A drone's battery is strapped up against the flat underside of its frame, and something has to sit between the two. The pack is a soft-cased lithium one, 40 mm wide, 105 mm long and 190 g. It must not slide or chafe when the craft accelerates at up to 3 g, about 6 N.

Datum is the pack's centre, y toward the tail. Button screw heads, 5.7 mm across and 1.65 mm high, stick down from the frame at (±15.25, 26.75) and (±23, −33). They must never touch the pack. A 20 mm strap goes round pack and frame at y = 0, running up close against the pack's sides. Expect dry weather and packs changed several times a day. 500 a year.

The pack needs grip and a standoff from the screw heads, and a soft sheet gives both. I choose EPDM rubber, 3 mm thick, which leaves 1.35 mm between a 1.65 mm head and the pack before the strap squeezes it. It is die-cut from sheet, a single stroke with a simple knife.

The pad is 88 mm long and 36 mm wide, 2 mm inside the pack on each side, so the strap runs up the pack without catching the rubber. That width also passes the front screw heads by about 2 mm.

Two more heads lie under the rear half. There the pad narrows to 21 mm and runs between them with 1.9 mm to spare on each side, so it still supports the pack's tail. Corners have 4 mm radii, which resist peeling. Contact adhesive holds it to the frame, so it stays put when packs are changed.

CAD program (build123d, mm):

```python
"""Battery pad."""

from build123d import *

PAD = (36, 88, 3)
PAD_SHOULDER, PAD_TAIL = 8, 10.5  # it narrows to pass between two screw heads


def outline(corners):
    """A face through corners (x, y), or (x, y, radius) where they are rounded."""
    with BuildSketch() as face:
        with BuildLine():
            Polyline(*[corner[:2] for corner in corners], close=True)
        make_face()
        for x, y, *radius in corners:
            if radius:
                fillet(face.vertices().sort_by_distance((x, y, 0))[0], radius[0])
    return face.sketch


def mirrored(corners):
    return [(-x, *rest) for x, *rest in corners]


PAD_HALF = [(PAD[0] / 2, -PAD[1] / 2, 4), (PAD[0] / 2, PAD_SHOULDER, 4), (PAD_TAIL, PAD_SHOULDER + 8, 4), (PAD_TAIL, PAD[1] / 2, 4)]
PAD_OUTLINE = PAD_HALF + mirrored(PAD_HALF)[::-1]

with BuildPart() as pad:
    with BuildSketch():
        add(outline(PAD_OUTLINE))
    extrude(amount=PAD[2])

result = pad.part
```
